This plate closes the underside of a small tracked robot and carries its battery. It comes off for repairs. One is made a year.

Datum: midway between the axles on the centreline, x forward, y left, in mm.
- It closes against side walls with outer faces at y = ±40.2, a front plate with its inner face at x = 38, and a rear wall with its outer face at x = −37.
- M2 threads above it at (35, ±14) and (−33, ±14). The front two may lie up to 1 off sideways.
- Soft lithium pack, 50 × 24, 28 g, centred at (−1, 5.3), long side fore and aft. A strap 10 wide and 1 thick passes round it and under the plate.
- Two battery cups with tongues 8 × 2, their ends fully rounded, at ±19.3 fore and aft and ±13.3 sideways from the pack's centre. They push with up to 1.5 N.
- A motor chip above (−1.6, −13.2) gives off 0.8 W and needs air.
- No bare metal may touch the pack or its wires.

The loads are tiny, so insulation and accurate openings decide this plate. Glass-epoxy laminate 1.6 mm thick, without copper, is stiff and can't short the battery. Routing cuts the outline and every slot in one setting.

The plate is 74.7 by 80.4 mm, which covers the side walls' feet and leaves 0.3 mm to the front plate. The rear screws have 2.7 mm round holes, which locate it. The front holes are slots with 2 mm of extra length sideways, because the front threads may lie 1 mm to either side.

The strap passes two slots 1.6 mm wide, right beside the pack. Four slots of 8.3 by 2.3 mm take the cups' tongues with 0.15 mm all round for glue.

Five vents, each 9 by 1.6 mm, let air to the motor chip. They are centred at y = −16.5, a little outboard of the chip, which leaves 3.7 mm of plate between them and the strap slot.

The part in build123d (millimetres):

```python
"""Floor plate. It carries the battery, with slots for its strap and its stops, and comes off only for repairs"""

from build123d import *

TRACK_Y = 50.2
WEB_IN = 1.5
HORN_FACE = 13.1
LAMINATE = 1.6
DECK_FRONT = 38
HULL_REAR = -37
WALL_Y = TRACK_Y + WEB_IN - HORN_FACE  # inner face of a side wall
PANEL_PLAY = 0.3
ROUTER_R = 0.8
M2_WIDE = 2.7
BLOCK = 6
BLOCK_L = 8
BLOCK_Y = 14
FRONT_SCREWS, REAR_SCREWS = ([(x, y) for y in (-BLOCK_Y, BLOCK_Y)] for x in (DECK_FRONT - BLOCK / 2, HULL_REAR + BLOCK_L / 2))
FRONT_SLOT = 2  # the front threads may lie half of this to either side
VENTS, VENT_PITCH, VENT_L, VENT_Y = 5, 4.6, 9, -16.5  # under the motor chip
BRIDGE_AT = (-1.6, -13.2)  # the motor chip, above the plate
BATTERY_L = 50
BATTERY_W = 24
BATTERY_AT = (-1, 5.3)  # middle of the pack, which lies fore and aft, clear of the motor chip
STRAP_W = 10
STOP_T = 2
STOP_CHEEK = 12
STOP_TENON = 8
STOP_X, STOP_Y = BATTERY_L / 2 + PANEL_PLAY, BATTERY_W / 2 + PANEL_PLAY  # from the middle of the battery to the inner faces

with BuildPart() as floor:
    with BuildSketch():
        with Locations(((DECK_FRONT - PANEL_PLAY + HULL_REAR) / 2, 0)):
            RectangleRounded(DECK_FRONT - PANEL_PLAY - HULL_REAR, 2 * (WALL_Y + LAMINATE), 0.5)
        with Locations(BATTERY_AT):
            with GridLocations(0, BATTERY_W + 2 * ROUTER_R, 1, 2):
                SlotCenterToCenter(STRAP_W + 1, 2 * ROUTER_R, mode=Mode.SUBTRACT)
            with GridLocations(2 * STOP_X - STOP_CHEEK, 2 * STOP_Y + STOP_T, 2, 2):
                SlotOverall(STOP_TENON + PANEL_PLAY, STOP_T + PANEL_PLAY, mode=Mode.SUBTRACT)
        with Locations((BRIDGE_AT[0], VENT_Y)), GridLocations(VENT_PITCH, 0, VENTS, 1):
            SlotOverall(VENT_L, 2 * ROUTER_R, rotation=90, mode=Mode.SUBTRACT)
        with Locations(*FRONT_SCREWS):
            SlotCenterToCenter(FRONT_SLOT, M2_WIDE, rotation=90, mode=Mode.SUBTRACT)
        with Locations(*REAR_SCREWS):
            Circle(M2_WIDE / 2, mode=Mode.SUBTRACT)
    extrude(amount=LAMINATE)

result = floor.part
```
